Aramid yarn from a 2.0 mm fibre-optic cord has to be clamped on a brass post, and the cord's jacket tied to the same joint. Design the sleeve that does both, as it is after clamping. Zero is the back face of the plug body.

- The post is 2.5 mm across and ends at 5.4 mm. It has two grooves, 2.2 mm across and 0.8 mm wide, centred at 2.4 and 4.0 mm.
- The jacket starts at 5.4 mm and runs rearward.
- A heat-shrink tube, about 0.35 mm thick once shrunk on the jacket, must grip the sleeve's rear end.
- A soft boot with a 3.35 mm bore is pushed over everything and should grip the front part but clear the shrink tube.
- Pull on the yarn: 50 N.
- Quantity: two million a year.

Clamping needs a wall that yields and stays put. I choose aluminium 6061-T4, cold-headed from wire and crimped at assembly.

The wide end runs from 0.2 to 5.6 mm. Crimped, it is 3.5 mm outside with a 0.5 mm wall, so the boot grips it by 0.15 mm on diameter. Two beads, 0.15 mm deep, press the yarn into the post's grooves, so the yarn is bent over their edges as well as squeezed.

Behind the post the sleeve steps down to a neck 2.6 mm across with a 2.1 mm bore, which just passes the jacket. A barb 2.75 mm across at 7.6 mm keeps the shrink tube from sliding off. Its step would lock in a solid heading die, so the neck is headed at 2.75 mm and rolled down to 2.6 mm in front of the barb, with a pin in the bore. The tube thins as it stretches over the barb and comes to about 3.3 mm outside, still inside the boot's bore. The neck ends at 8.6 mm.

CAD program (CadQuery, mm):

```python
"""Crimp sleeve, along x: the back face of the plug body is at x = 19.6 (CLIP_END), and the cord runs toward +x.

As crimped: two beads press the yarn into the post's grooves.
"""

import cadquery as cq

LEAD = 0.3
CLIP_END = 19.6
POST_X = 15.0
POST_L = 10.0
POST_D = 2.5
GROOVE_D, GROOVE_W, GROOVES = 2.2, 0.8, (22.0, 23.6)
SLEEVE_X, SLEEVE_D, SHOULDER_X, NECK_X, NECK_D, NECK_BORE, SLEEVE_END = CLIP_END + 0.2, 3.5, 25.2, 26.0, 2.6, 2.1, 28.2
NECK_BARB_X, NECK_BARB_D = 27.2, 2.75
POST_END = POST_X + POST_L
SOCKET_END = POST_END + 0.1


def turned(outline):
    """The round body of an outline of (x, radius)."""
    return cq.Workplane("XY").polyline(outline).close().revolve(360, (0, 0, 0), (1, 0, 0))


def neck(out):
    """The outline of the crimp sleeve's neck, or one that lies further out."""
    return [(x, d / 2 + out) for x, d in ((NECK_X, NECK_D), (NECK_BARB_X, NECK_D), (NECK_BARB_X, NECK_BARB_D), (SLEEVE_END, NECK_D))]


def sleeve(inside, outside):
    """The crimp sleeve, from the inner and outer outline of its wide end; the neck's barb holds the shrink tube."""
    return turned([*outside, *neck(0), (SLEEVE_END, NECK_BORE / 2), (NECK_X - LEAD, NECK_BORE / 2), *inside[::-1]])


# The yarn between sleeve and post is not drawn
def skin(r, end):
    sink, half = (POST_D - GROOVE_D) / 2, GROOVE_W / 2
    beads = [(at + x, r - dip) for at in GROOVES for x, dip in ((-half, 0), (sink - half, sink), (half - sink, sink), (half, 0))]
    return [(SLEEVE_X, r), *beads, (end, r)]


result = sleeve(skin(POST_D / 2, SOCKET_END), skin(SLEEVE_D / 2, SHOULDER_X))
```
